- Keeps the tip of a high-pressure nozzle on a drone's lance from striking the wall that it washes, and the wall from being scratched by steel.
- Datum: the shoulder of the nozzle's stem, 18 across.
- The stem is 10.08 across and 33.5 long, of hardened stainless steel, with a knurl from 8 to 20 mm.
- A straight jet, 1.25 across, leaves the end of the stem and must not touch anything.
- Behind the shoulder is a hand-operated sleeve, 20.8 across, that has to stay free.
- Knocks against masonry and glass; water, mild detergent and sun.
- It stays on the stem for the nozzle's life, and counts toward the 0.2 kg that the lance's end may carry.
- 100 a year.

Whatever touches the wall should be soft, round and further forward than the steel. I make the guard 37 mm long, so it stands 3.5 mm ahead of the stem's end. It flares from 18.6 mm at the shoulder to 27 at the lip, where a 2 mm radius meets the wall.

The front face is dished toward a 4 mm opening. That clears the 1.25 mm jet by nearly 1.4 mm all round, and a thin web still covers the rim of the stem.

Acetal is light, hardly takes up water and doesn't scratch glass. It also gives enough for a press fit: the 10 mm bore goes onto the 10.08 mm stem and the knurl bites into it, so there is no screw to lose.

At 100 a year it is turned from red rod. Plain acetal goes chalky and brittle in the sun, and the guard has to last as long as the nozzle, so the rod must be a UV-stabilised grade, black if there is none in red. Waist and bore are cut from the small end, then the piece is turned round for the dish and the lip.

The model, in build123d:

```python
"""Nozzle guard. Z runs forward along the jet; the stem's shoulder is at z = 65."""

from build123d import *

GUARD = (65, 102)
STEM_D = 10
NOZZLE_END = GUARD[1] - 3.5
GUARD_ROOT, GUARD_LIP, GUARD_WAIST_R, GUARD_EDGE_R = (9.3, GUARD[0]), (13.5, GUARD[1] - 2), 80, 2
GUARD_FRONT = [(GUARD_LIP[0] - GUARD_EDGE_R, GUARD[1]), (10.5, GUARD[1]), (2, GUARD[1] - 1.5)]
GUARD_BORE = [(2, NOZZLE_END + 0.3), (STEM_D / 2, NOZZLE_END + 0.3), (STEM_D / 2, GUARD[0] + 0.5), (STEM_D / 2 + 0.5, GUARD[0])]

with BuildPart() as guard:
    with BuildSketch(Plane.XZ):
        with BuildLine():
            RadiusArc(GUARD_ROOT, GUARD_LIP, GUARD_WAIST_R)
            RadiusArc(GUARD_LIP, GUARD_FRONT[0], -GUARD_EDGE_R)
            Polyline(*GUARD_FRONT, *GUARD_BORE, GUARD_ROOT)
        make_face()
    revolve(axis=Axis.Z)

result = guard.part
```
